- Seals a round connector socket to the outside of a flat panel, 4 mm thick, on a machine that is hosed down (IP65).
- Datum: the socket's axis.
- Socket: barrel of 24 mm diameter, square flange of 33 mm with 3.5 mm corners.
- Four M3 screws on a 26 mm square pass through the flange into threads that run right through the panel. A sealing thread lock keeps water out of these threads.
- The panel's hole for the barrel is 24.5 mm.
- Both faces are flat; the panel's is painted.
- Wash water with some oil and grease; up to 40 °C in the room.
- Four per machine, 800 a year.

Flange and panel are both flat, so a plain sheet gasket seals them without a groove. Nitrile rubber bears the water, oil and grease.

- The sheet is 1 mm thick and is squeezed to 0.8 mm. That fifth takes up the unevenness of the paint.
- The outline equals the flange, 33 mm square, so no open gap is left under the flange's edge to hold dirt. Rubber keeps its volume: squeezed by a fifth, the 4.25 mm at the middle of each side become 5.3 mm, and 0.5 to 0.8 mm of that bulge out past the flange.
- The 24.5 mm bore matches the panel's hole. At the middle of each side 4.25 mm of rubber remain.
- The screw holes are 3.4 mm, so the threads don't drag the rubber along as they turn.
- A laser cuts it from sheet. 800 a year need no die, and a changed socket needs only a new drawing.

The model, in CadQuery:

```python
"""Socket gasket."""

import cadquery as cq

CLEAR = {3: 3.4, 4: 4.5, 5: 5.5, 6: 6.6}
GASKET = 1
SOCKET_FLANGE = 33
SOCKET_PITCH = 26
SOCKET_D = 24

result = (
    cq.Workplane("XY")
    .box(SOCKET_FLANGE, SOCKET_FLANGE, GASKET, centered=(True, True, False))
    .edges("|Z")
    .fillet(3.5)
    .faces(">Z")
    .workplane(origin=(0, 0, 0))
    .hole(SOCKET_D + 0.5)
    .faces(">Z")
    .workplane(origin=(0, 0, 0))
    .rarray(SOCKET_PITCH, SOCKET_PITCH, 2, 2)
    .hole(CLEAR[3])
)
```
